- Hand knob on each end of a microscope's focus shaft. Its hub also rubs on a washer, which is the brake that holds the focus.
- Datum: the washer's face, on the shaft's axis; distances run outward.
- Washer: bears from 8 to 10 mm radius, pressed with 29 to 70 N.
- Shaft: 6.92 mm across, with a 3 x 14 mm spring pin as cross pin at 3 mm, a shoulder at 8 mm and its end at 18.5 mm. A 15 mm washer and a nut seat on the shoulder.
- Snap-in cover: 37 mm across, rim 1.5 mm thick, two hooks 6 mm wide at 15 mm radius, which catch 9 mm below its seat.
- The housing's side is 15.5 mm inward of the datum. A 26 mm collar near the washer is turned by hand.
- Torque: up to 2 N m.
- 6,000 a year.

Two per microscope justify a mould, and ABS suits a hand part. The knob is 49 mm across with 48 shallow flutes for grip. Its 2.4 mm skirt stops 4 mm outward of the rubbing face, which leaves the collar within reach of the fingers.

A central hub reaches back to the washer. Its end is recessed 0.5 mm inside 8 mm radius, so only the rim rubs and the brake's radius stays known.

The cross pin sits in a slot that is 3.05 mm wide at its mouth and, with its draft, 2.99 mm at the pin. It is made for a solid pin. The free ends of a spring pin open toward 3.3 to 3.5 mm: they are up to 0.5 mm too wide and can split the hub, and a slot opened to 3.5 mm would leave the narrower ones 0.2 mm of play, which the brake cannot hold. The shaft's designer is therefore asked for a solid 3 x 14 mm dowel pin in a hole reamed to 3 H7, in place of the spring pin. Until the shaft has it, the knob does not fit the shaft of the brief and must not be made. The slot grips it by some 0.02 mm, and its closed ends keep it from working out. At 2 N m each half of the pin presses with about 190 N on 3.4 mm of the slot's flat side. As the pin is round, it bears there on a strip only some 0.5 mm wide, at about 110 MPa, while ABS yields at some 40 MPa. It sinks in by about 0.02 mm, so full torque can use up the grip and leave a little play.

The hub's floor is level with the shaft's shoulder, so the nut tightens on steel and does not crush the plastic. A 16 mm well takes washer and nut. The cover sits in a 1.2 mm recess, its rim 0.3 mm proud, and its hooks catch under two ledges that are open to the back, where they can be freed. Outer walls have 1.5 degrees of draft.

CAD program (FreeCAD, mm):

```python
"""Focus knob.

z = 0 is the skirt's edge, 4 mm outward of the washer's face, and z runs outward.
BUSH_X, SHOULDER_X, KNOB_X and HUB_X count from the middle of the shaft.
"""

import math
import FreeCAD as App
import Part
from FreeCAD import Vector

PLAY = 0.05
DRAFT_OUT = 0.6
MOULD_DRAFT = 1.5
BUSH_X = 23.5
BUSH_L = 9.5
THRUST_T = 7
SHAFT_D = 7
SHOULDER_X = 48
DRIVE_PIN_D = 3  # a solid dowel pin; a spring pin's free ends would strain the hub
DRIVE_PIN_L = 14
KNOB_X, KNOB_D, KNOB_H, KNOB_FLUTES, KNOB_CAP_D = 44, 49, 16, 48, 37
KNOB_WALL = 2.4
KNOB_WELL = 16
KNOB_FLOOR = SHOULDER_X - KNOB_X
KNOB_CAP_T = 1.2
HOOK_X = 15
HOOK_W = 6
HOOK_T = 1.2
HOOK_L = 9
BARB = 0.6
HUB_X = BUSH_X + BUSH_L + THRUST_T

ORIGIN = Vector(0, 0, 0)
Z_AXIS = Vector(0, 0, 1)


def tan(degrees):
    return math.tan(math.radians(degrees))


def taper(d, length, z=0, draft=MOULD_DRAFT):
    """A boss or core pin that narrows from its root at z, upward or (with a negative length) downward."""
    root, tip = d / 2, d / 2 - abs(length) * tan(draft)
    direction = Vector(0, 0, 1 if length > 0 else -1)
    return Part.makeCone(root, tip, abs(length), Vector(0, 0, z), direction)


def bar(length, width, height, z, draft):
    """A bar along x whose long sides lean inward from z upward, or outward with a negative draft."""
    root, tip = width / 2, width / 2 - height * tan(draft)
    outline = [(-root, z), (root, z), (tip, z + height), (-tip, z + height), (-root, z)]
    profile = Part.makePolygon([Vector(-length / 2, y, h) for y, h in outline])
    return Part.Face(profile).extrude(Vector(length, 0, 0))


ceiling, recess, hub_end = KNOB_H - 3, KNOB_H - KNOB_CAP_T, HUB_X - KNOB_X

knob = taper(KNOB_D, KNOB_H)
knob = knob.makeFillet(1.5, [e for e in knob.Edges if e.BoundBox.ZMin > KNOB_H - 0.1])
flute = Part.makeCylinder(1.4, 3 * KNOB_H, Vector(0, 0, -1.5 * KNOB_H))
flute = flute.rotated(ORIGIN, Vector(0, 1, 0), -MOULD_DRAFT).translated(Vector(KNOB_D / 2 + 1, 0, 0))
flutes = [flute.rotated(ORIGIN, Z_AXIS, (180 + 360 * i) / KNOB_FLUTES) for i in range(KNOB_FLUTES)]
knob = (
    knob.cut(flutes)
    .cut(taper(KNOB_D - 2 * KNOB_WALL, ceiling))
    .fuse(taper(KNOB_WELL + 4, hub_end - ceiling, ceiling, DRAFT_OUT))
    .cut(taper(KNOB_CAP_D + 1.2, -KNOB_CAP_T, KNOB_H))
    .cut(taper(KNOB_WELL, KNOB_FLOOR - KNOB_H, KNOB_H, DRAFT_OUT))
)

# the hub's rim brakes, its slot grips the drive pin
pocket_h = KNOB_FLOOR - 2 - hub_end
rim = (
    taper(KNOB_WELL, pocket_h, hub_end, DRAFT_OUT)
    .cut(taper(SHAFT_D + 2 * 1.8, pocket_h, hub_end, -DRAFT_OUT))
    .cut(bar(KNOB_WELL + 2, DRIVE_PIN_D + 2 * KNOB_WALL, pocket_h, hub_end, -DRAFT_OUT))
)
slot_l, slot_w, slot_r = DRIVE_PIN_L + 1, DRIVE_PIN_D + PLAY, 0.4
corner = taper(2 * slot_r, pocket_h, hub_end, DRAFT_OUT)
corners = [
    corner.translated(Vector(sx * (slot_l / 2 - slot_r), sy * (slot_w / 2 - slot_r), 0))
    for sx in (-1, 1)
    for sy in (-1, 1)
]
slot_ends = bar(slot_w - 2 * slot_r, slot_l, pocket_h, hub_end, DRAFT_OUT).rotated(ORIGIN, Z_AXIS, 90)
slot = bar(slot_l - 2 * slot_r, slot_w, pocket_h, hub_end, DRAFT_OUT)
slot = slot.multiFuse([slot_ends] + corners).removeSplitter()
for pocket in (rim, slot):
    knob = knob.cut(pocket)
knob = knob.cut(taper(KNOB_WELL, 0.5, hub_end, DRAFT_OUT)).cut(taper(SHAFT_D + 0.3, KNOB_H, hub_end, DRAFT_OUT))

# catches for the cap
catch_l = ceiling - (recess - HOOK_L + 0.2)
narrowing = 2 * catch_l * tan(DRAFT_OUT)
catch_x = HOOK_X + 0.1 + 1.8 / 2
sections = []
for less, z in ((0, ceiling), (narrowing, ceiling - catch_l)):
    x, y = (1.8 - less) / 2, (HOOK_W + 2 - less) / 2
    corner_points = [(-x, -y), (x, -y), (x, y), (-x, y), (-x, -y)]
    sections.append(Part.makePolygon([Vector(catch_x + px, py, z) for px, py in corner_points]))
catch = Part.makeLoft(sections, True, True)
knob = knob.fuse(catch).fuse(catch.rotated(ORIGIN, Z_AXIS, 180))
window_t = HOOK_T + 2 * BARB
window_x = HOOK_X + 0.1 - window_t / 2
window_w = HOOK_W + 0.3
for x in (window_x, -window_x):
    knob = knob.cut(Part.makeBox(window_t, window_w, KNOB_H, Vector(x - window_t / 2, -window_w / 2, ceiling)))

result = knob.removeSplitter()
Part.show(result)
```
